Keep chips out of a ball nut, at the point where the screw enters the carriage. Lengths run from the carriage's end face, outward positive.

- Screw: 12 mm, groove for 2.381 mm balls on a 12.4 mm circle, right-hand, lead 5. It crosses straight below the axis at −5.5.
- Carriage bore 15.4 mm, which narrows to 12.8 at −13.5.
- End cap: bore 15.6 mm at the end face. From 5.4 to 8.0 it has a seat 18.1 mm across with a flat 8.25 mm above the axis. A steel plate closes the seat at 8.0.
- Grease arrives in a ring round the part, between 0 and 2.5, and must get through to the nut.
- Up to 3,000 rpm. The motor has no torque to spare, so there should be no drag.
- 20,000 a year, the same at both ends.

With no torque to spare, a rubbing lip is ruled out. This wiper runs 0.1 mm clear of the screw instead: a bore of 12.2 mm at its narrowest, and a tooth that fills the groove's section over 40 degrees. Chips are pushed along the groove and out, though the finest dust can pass.

The tooth works only if it stands where the groove is. A flat on the flange fixes its angle, and the 2.5 mm flange, shut in between cap and plate with 0.1 mm of play, fixes its depth.

Acetal is chosen because it does no harm if it touches the turning screw. The part is moulded, with the two cores of the bore meeting at the tooth. A notch in the flange's side, 3 mm wide and 0.7 mm deep, sinks the gate.

With a plain flat for the gate, the wiper could go in a quarter turn wrong. Such a flat lies 8.3 mm from the axis, and with the flange's 0.05 mm of radial play it passes the seat's flat at 8.25; the tooth then stands 1.25 mm off the groove and strikes the screw. Beside the notch the round flange still reaches 8.87 mm, which is 0.57 too much for the seat's flat even with that play.

The sleeve reaches to −7.5, 2 mm past the middle of the tooth. A groove 1 mm wide along its top leads grease from the ring to the nut.

CAD program (CadQuery, mm):

```python
"""Screw wiper. Sleeve through the cap into the carriage, with a tooth that closes the screw's groove; z runs along the screw's axis, outward from the carriage's end face, and y is up"""

import math
import cadquery as cq

LEAD_IN = 0.3
CONTACT_ANGLE = 45
GATE_ROOM, GATE_W = 0.7, 3  # depth and width of the gate's notch; a plain flat would pass the seat's flat
SCREW_D, LEAD = 12, 5
NUT_BALL, BALL_CIRCLE_R, GROOVE_R = 2.381, 6.2, 1.26  # 3/32 inch balls
NUT_RELIEF_D = 15.4
BODY_L = 51
CAP_T = 8
DRAFT = 0.6
GREASE_WAY_DEPTH = 2.5
NUT_WAY_W, NUT_WAY_DEPTH = 1, 0.4  # along the wiper into the nut
WIPER_D, WIPER_FLAT, WIPER_SEAT, WIPER_PLAY = 18, 8.2, 2.6, 0.1  # the flat clocks its tooth to the nut
WIPER_GAP, WIPER_TOOTH_Y, WIPER_NOSE = 0.1, 4 * LEAD, 2  # it runs clear of lands and groove
WIPER_TOOTH_ANGLE, WIPER_TOOTH_R = 40, 5.15


def turned(profile):
    """A solid of revolution about z from (radius, z) corners."""
    return cq.Workplane("XZ").polyline(profile).close().revolve(360, (0, 0, 0), (0, 1, 0))


def arch_centre(ball, radius):
    """How far an arch's flank has its centre from the ball's: back from the root, and aside."""
    shift, angle = radius - ball / 2, math.radians(CONTACT_ANGLE)
    return shift * math.cos(angle), shift * math.sin(angle)


def gothic_arch(x, y, toward, ball, radius):
    """Section of the raceway round a ball at x, y; its root points toward +x or -x."""
    back, aside = arch_centre(ball, radius)
    return (
        cq.Sketch()
        .push([(x - toward * back, y - aside)])
        .circle(radius)
        .reset()
        .push([(x - toward * back, y + aside)])
        .circle(radius, mode="i")
        .reset()
    )


def groove_rib(section, angle):
    """A short rib that lies in the screw's groove: a section in the XZ plane, swept so many degrees about z."""
    path = cq.Wire.makeHelix(LEAD, LEAD * angle / 360, BALL_CIRCLE_R)
    return cq.Workplane("XZ").placeSketch(section).sweep(path, isFrenet=True)


tooth, bore, outside = WIPER_TOOTH_Y - BODY_L / 2, SCREW_D / 2 + WIPER_GAP, (NUT_RELIEF_D - WIPER_PLAY) / 2
nose, seat, face, slope = tooth - WIPER_NOSE, CAP_T - WIPER_SEAT, CAP_T - WIPER_PLAY, math.tan(math.radians(DRAFT))
tip = outside - (seat - nose) * slope
inset = (face - seat) * slope  # the flange's draft, at the seat

section = (
    gothic_arch(BALL_CIRCLE_R, 0, -1, NUT_BALL - 2 * WIPER_GAP, GROOVE_R - WIPER_GAP)
    .push([((WIPER_TOOTH_R + BALL_CIRCLE_R) / 2, 0)])
    .rect(BALL_CIRCLE_R - WIPER_TOOTH_R, LEAD, mode="i")
    .reset()
)

# Sleeve and flange
part = turned([
    (0, nose), (tip - LEAD_IN, nose), (tip, nose + LEAD_IN), (outside, seat),
    (WIPER_D / 2 - inset, seat), (WIPER_D / 2, face), (0, face),
])

# The flange has a flat on top
flat = (
    cq.Workplane("YZ")
    .polyline([(WIPER_FLAT - inset, seat), (WIPER_D, seat), (WIPER_D, face), (WIPER_FLAT, face)])
    .close()
    .extrude(WIPER_D, both=True)
)

# a notch sinks the gate
notch = (
    cq.Workplane("XY", origin=(WIPER_D / 2, 0, seat))
    .rect(2 * (GATE_ROOM + inset), GATE_W + 2 * inset)
    .extrude(face - seat, taper=DRAFT)
)
part = part.cut(flat).cut(notch)

part = part.cut(turned([
    (0, nose), (bore + WIPER_NOSE * slope, nose), (bore, tooth), (bore + (face - tooth) * slope, face), (0, face),
]))
part = part.union(
    groove_rib(section, WIPER_TOOTH_ANGLE)
    .rotate((0, 0, 0), (0, 0, 1), -90 - WIPER_TOOTH_ANGLE / 2)
    .translate((0, 0, tooth - LEAD * WIPER_TOOTH_ANGLE / 720))
)

# Grease passes along the top of the sleeve, from the cap's ring to the nut
part = part.cut(
    cq.Workplane("XY")
    .box(NUT_WAY_W, 2 * NUT_WAY_DEPTH, 2 * (GREASE_WAY_DEPTH - nose), centered=(True, False, True))
    .rotate((0, 0, 0), (1, 0, 0), -DRAFT)
    .translate((0, tip - NUT_WAY_DEPTH, nose))
)

result = part
```
